Battery hatch for a robot's deck: it opens by hand without tools and keeps the pack in its plug on bumps. Origin is the middle of the opening at the deck's surface, x rearward.

The deck is 2.8 mm thick. The opening is 92 by 45 mm with 3 mm corners. Both long sides have notches: 10 mm long and 2.6 mm deep at x -26 and +34, and 2.4 mm long and 1 mm deep at x 0.

The pack's top lies 7 mm below the surface. It weighs 0.77 kg and may rise by 1 mm at most. Its pull strap, 10 mm long in x and 34 mm across, stands 6 mm above it in the middle. On the deck, a switch collar begins at x -55 and screw heads lie 34 mm to one side.

Indoor use, opened daily, 400 a year.

I let the hatch drop in through the notches and slide 10 mm forward, so it needs no hinge or loose latch. Lugs, skirt and springy fingers in one piece would make a complicated mould, and at 400 a year printing in PA12 is the better way.

The plate is 100 by 52 by 3 mm and covers opening and notches. Below it, two beams end in lugs that reach 2.3 mm under the deck on each side. The beams run down to 0.7 mm above the pack and hold it in its plug. They stand fore and aft of the strap.

Slits free a finger 14 mm long and 2.4 mm thick in each side of the skirt. Its bump, 12 mm from the root, clicks into the middle notch and has to bend 0.4 mm, a strain of 1.5 x 2.4 x 0.4/12² = 1%, which the nylon can repeat daily. A cone under the bump leads it in. A thumb dent and four small ribs on top give grip for sliding.

The model, in FreeCAD:

```python
"""Hatch."""

import FreeCAD as App
import Part
from FreeCAD import Vector

PRINT_PLAY = 0.3


def both(v):
    return (-v, v)


WALL = 2.8
DECK = 121
HATCH = (100, 52)
HATCH_HOLE = (92, 45)
HATCH_T = 3
HATCH_DENT, HATCH_RIBS = (-28, 14, 11), (-3, 3, 9, 15)  # thumb dent: x, length, width
HATCH_SLIDE, HATCH_LUGS, HATCH_LUG, HATCH_SKIRT = 10, (-36, 24), (9, 2.3), 2.4
HATCH_CLICK, HATCH_CLICK_X, HATCH_FINGER = 0.4, 0, 12
HATCH_ROOM = 0.7  # above the pack
PACK = (88, 41, 140)
PACK_Z = -26


def pad(length, width, z0, z1, x=0, r=0):
    """A block from one height to another, centred on (x, 0), with upright edges of radius r."""
    block = Part.makeBox(length, width, abs(z1 - z0), Vector(x - length / 2, -width / 2, min(z0, z1)))
    if r:
        upright = [e for e in block.Edges if abs(e.Vertexes[0].Z - e.Vertexes[-1].Z) > 0.01]
        block = block.makeFillet(r, upright)
    return block


hatch = pad(*HATCH, 0, HATCH_T, r=4)
hatch = hatch.makeChamfer(0.8, [e for e in hatch.Edges if e.CenterOfMass.z > HATCH_T - 0.01])
hatch = hatch.cut(pad(*HATCH_DENT[1:], HATCH_T / 2, HATCH_T + 1, HATCH_DENT[0], 2))
ribs = [pad(2, 6, HATCH_T, HATCH_T + 0.8, x, 0.9) for x in HATCH_RIBS]

length, width = HATCH_HOLE[0] - HATCH_SLIDE - 2 * PRINT_PLAY, HATCH_HOLE[1] - 2 * PRINT_PLAY
middle, foot = -HATCH_SLIDE / 2, PACK_Z + PACK[2] + HATCH_ROOM - DECK
skirt = pad(length, width, 0, foot, middle, 3).cut(
    pad(length - 2 * HATCH_SKIRT, width - 2 * HATCH_SKIRT, 0, foot, middle, 1)
)
beams = [pad(HATCH_LUG[0], width, 0, foot, x) for x in HATCH_LUGS]  # two beams hold the pack down, and end in the lugs
lugs = [pad(HATCH_LUG[0], HATCH_HOLE[1] + 2 * HATCH_LUG[1], -WALL - 0.2, foot, x, 1) for x in HATCH_LUGS]
hatch = hatch.multiFuse(ribs + [skirt] + beams + lugs).removeSplitter()

slits = [  # slits free the fingers
    pad(HATCH_FINGER + 3, width + 1, 0, -0.8, HATCH_CLICK_X - (HATCH_FINGER - 3) / 2),
    pad(1, width + 1, 0, foot, HATCH_CLICK_X + 2.5),
]
for slit in slits:
    hatch = hatch.cut(slit)

clicks = []
for y in both(HATCH_HOLE[1] / 2 + HATCH_CLICK - 1.2):
    clicks.append(Part.makeCylinder(1.2, WALL - 0.8, Vector(HATCH_CLICK_X, y, -WALL)))
    clicks.append(Part.makeCone(0.3, 1.2, 2.5, Vector(HATCH_CLICK_X, y, -WALL - 2.5)))  # lead-in

result = hatch.multiFuse(clicks).removeSplitter()
Part.show(result)
```
